The lower body of a waitress-shaped serving robot: a long skirt that hides chassis and wheels. Heights are from the floor; x is sideways and y backward from the body's axis.

- Foot: stands 31.5 mm up on a base plate, held by M6 screws from below at (0, −218), (0, 224), (±195, −110) and (±176, 160).
- Top: ends inside a belt whose opening, 221 × 193 mm, starts at 853; screw heads begin at 877. A hub on the mast, up to 57 mm from (0, 12), passes through.
- Inside: wheel hubs reach x = ±212 at height 60, electronics ±178 at 360.
- Front: three sensors for 20 mm holes, 285 high, at x = 0 and ±150.
- Back: a 160 × 110 mm battery, its underside at 179, comes out here, and hands reach boards at 330 to 400. An M16 charging socket sits at 112.
- No visible seams; spills; 120 a year, little tooling money.

A seamless shell 830 mm tall, at 120 a year, points to rotational moulding: one cheap hollow mould and no joints. The material is PA6 with a 3.5 mm wall, painted.

The plan is a rounded square, 464 mm at its widest, which goes round the wheel hubs and narrows to a 200 mm waist. The ends are closed in the mould and cut open afterwards. At the foot a turned-in flange of 14 mm stays, with six lugs for M6 rivet nuts. At the top a 130 mm hole passes the hub.

PA6 may come out 1% long or short, about 8 mm here. The skirt is therefore fixed at its foot only. Its top ends at 862, 9 mm inside the belt and 15 mm below the screw heads.

The opening in the back is 200 × 330 mm, from 173 to 503 high, so the battery slides out level and an arm reaches the boards. Four holes round it take M5 rivet nuts for a cover.

The model, in CadQuery:

```python
"""Skirt."""

import math
import cadquery as cq

SIDES = (1, -1)  # the robot's left, its right; its front is -y


def both(*spots):
    """Each spot on the left, and its twin on the right."""
    return [(side * x, y) for x, y in spots for side in SIDES]


WALL, EDGE_R = 3.5, 6
HEM_Z = 31.5
SKIRT_TOP = 862
SKIRT = ((HEM_Z, 230, 240, 246, 2.75), (150, 232, 239, 243, 2.75), (290, 224, 228, 229, 2.75), (460, 201, 202, 198, 2.65),
         (670, 159, 151, 144, 2.5), (SKIRT_TOP, 100, 87, 85, 2.3))
PLAN_SIDE_R, PLAN_CORNER_R = 520, 152  # the hem's outline as arcs
FLANGE_W, LUG_R = 14, 17  # the skirt's turned-in flange
SKIRT_LUGS = [(0, -218), (0, 224), *both((195, -110), (176, 160))]
WAIST_HOLE = 130
SONAR_HOLE = 20
SONAR_Z, SONAR_X = 285, (-150, 0, 150)
HATCH_Z, HATCH_OPEN, HATCH_OPEN_R = 338, (200, 330), 30  # the battery slides out through it, and an arm reaches the top deck
HATCH_SCREWS = (222, 352)
CHARGE_Z, CHARGE_HOLE = 112, 16.5  # an M16 charging socket
MAST_Y = 12
RIVET_NUTS = {5: (7, 10, 1, 15.5, 5.5), 6: (9, 13, 1.5, 18, 6.5)}  # hole, head, its thickness, length, thread length


def row_at(rows, share):
    """The row at a share of the way along a smooth curve through the rows."""
    steps = [math.dist(a[:2], b[:2]) for a, b in zip(rows, rows[1:])]
    rates = [[(v - u) / h for u, v in zip(a, b)] for a, b, h in zip(rows, rows[1:], steps)]
    inner = [[(p * k + q * h) / (h + k) for p, q in zip(a, b)] for a, b, h, k in zip(rates, rates[1:], steps, steps[1:])]
    slopes = [[1.5 * r - 0.5 * s for r, s in zip(rates[0], inner[0])], *inner, [1.5 * r - 0.5 * s for r, s in zip(rates[-1], inner[-1])]]
    run, k = share * sum(steps), 0
    while k < len(steps) - 1 and run > steps[k]:
        run, k = run - steps[k], k + 1
    t, h = run / steps[k], steps[k]
    return [(1 + 2 * t) * (1 - t) ** 2 * a + t * (1 - t) ** 2 * h * p + t * t * (3 - 2 * t) * b + t * t * (t - 1) * h * q
            for a, b, p, q in zip(rows[k], rows[k + 1], slopes[k], slopes[k + 1])]


def share_at(rows, place):
    """The share of the way at which the rows' first column has this value."""
    low, high = -0.05, 1.05
    for _ in range(30):
        middle = (low + high) / 2
        low, high = (middle, high) if row_at(rows, middle)[0] < place else (low, middle)
    return low


def oval(turn, n):
    """A point of the unit oval of fullness n."""
    c, s = math.cos(turn), math.sin(turn)
    r = (abs(c) ** n + abs(s) ** n) ** (-1 / n)
    return r * c, r * s


def skin_point(rows, share, turn):
    z, half, front, back, n = row_at(rows, share)
    u, v = oval(turn, n)
    return cq.Vector(half * u, (back if v > 0 else front) * v, z)


def skin_normal(rows, share, turn):
    round_it = skin_point(rows, share, turn + 0.001) - skin_point(rows, share, turn - 0.001)
    return round_it.cross(skin_point(rows, share + 0.001, turn) - skin_point(rows, share - 0.001, turn)).normalized()


def on_skin(rows, x, z, side=-1):
    """The plane that touches a shell at x, z on its front (-1) or back (1); its z points outward."""
    share = share_at(rows, z)
    _, half, _, _, n = row_at(rows, share)
    turn = math.atan2(side * (1 - abs(x / half) ** n) ** (1 / n), x / half)
    normal = skin_normal(rows, share, turn)
    return cq.Plane(skin_point(rows, share, turn), cq.Vector(0, 0, 1).cross(normal), normal)


def loop(points):
    return cq.Wire.assembleEdges([cq.Edge.makeSpline(points, periodic=True, parameters=list(range(len(points) + 1)))])


TURNS = [math.pi / 2 + k * math.pi / 16 for k in range(32)]


def skin(rows, grow=0.0, count=16):
    """The solid through a shell's rows, its sides grown outward by so much."""
    loops = []
    for k in range(count + 1):
        points = []
        for turn in TURNS:
            normal = skin_normal(rows, k / count, turn)
            if k in (0, count):
                normal = cq.Vector(normal.x, normal.y, 0) * (1 / (1 - normal.z ** 2))
            points.append(skin_point(rows, k / count, turn) + normal * grow)
        loops.append(loop(points))
    return cq.Solid.makeLoft(loops)


def plan(inset):
    """The hem's rounded square, so far inside it."""
    _, half, front, back, _ = SKIRT[0]
    reach, depth, middle = half - PLAN_SIDE_R, (front + back) / 2 - PLAN_SIDE_R, (back - front) / 2
    # the first circle is turned to keep its seam off the outline
    outline = cq.Sketch().push([cq.Location((reach, middle, 0), (0, 0, 1), 180)]).circle(PLAN_SIDE_R - inset)
    for centre in ((-reach, middle), (0, middle + depth), (0, middle - depth)):
        outline = outline.push([centre]).circle(PLAN_SIDE_R - inset, mode="i")
    return outline.reset().vertices().fillet(PLAN_CORNER_R - inset).reset()


SONAR_SEATS = [on_skin(SKIRT, x, SONAR_Z) for x in SONAR_X]
HATCH_SEATS = [on_skin(SKIRT, x * HATCH_SCREWS[0] / 2, HATCH_Z + z * HATCH_SCREWS[1] / 2, 1) for x in SIDES for z in SIDES]
CHARGE_SEAT = on_skin(SKIRT, 0, CHARGE_Z, 1)


def skirt_form(inset=0.0):
    """The skirt as it leaves its mould, or the room in it."""
    form = cq.Workplane(obj=skin(SKIRT, -inset))
    if inset:
        room = (cq.Workplane("XY", origin=(0, 0, HEM_Z + inset))
                .box(600, 600, SKIRT_TOP - HEM_Z - 2 * inset, centered=(True, True, False)))
        form = form.intersect(room)
    return form.faces("|Z").edges().fillet(EDGE_R - inset / 2)


def skirt_opening():
    """What is cut from the skirt's bottom: all but a flange with six lugs."""
    # each lug's seam points outward, clear of the opening
    lugs = [cq.Location((x, y, 0), (0, 0, 1), math.degrees(math.atan2(y, x))) for x, y in SKIRT_LUGS]
    opening = plan(FLANGE_W).push(lugs).circle(LUG_R, mode="s")
    for x, y in SKIRT_LUGS:
        corners = cq.selectors.BoxSelector((x - LUG_R - 1, y - LUG_R - 1, -1), (x + LUG_R + 1, y + LUG_R + 1, 1))
        opening = opening.reset().vertices(corners).fillet(8)
    return opening.reset()


def hatch_prism(size, radius):
    return (cq.Workplane("XY")
            .box(size[0], 200, size[1], centered=(True, False, True))
            .edges("|Y").fillet(radius)
            .translate((0, 100, HATCH_Z)))


hem = cq.Workplane("XY", origin=(0, 0, HEM_Z))
skirt = (
    skirt_form()
    .cut(skirt_form(WALL))
    .cut(hem.placeSketch(skirt_opening()).extrude(WALL + 1, both=True))
    .cut(hem.pushPoints(SKIRT_LUGS).circle(RIVET_NUTS[6][0] / 2).extrude(WALL + 1, both=True))
    .cut(cq.Workplane("XY", origin=(0, MAST_Y, SKIRT_TOP)).circle(WAIST_HOLE / 2).extrude(WALL + 1, both=True))
    .cut(hatch_prism(HATCH_OPEN, HATCH_OPEN_R))
)
for seats, hole in ((SONAR_SEATS, SONAR_HOLE), (HATCH_SEATS, RIVET_NUTS[5][0]), ([CHARGE_SEAT], CHARGE_HOLE)):
    for seat in seats:
        skirt = skirt.cut(cq.Workplane(seat).cylinder(4 * WALL, hole / 2))

result = skirt
```
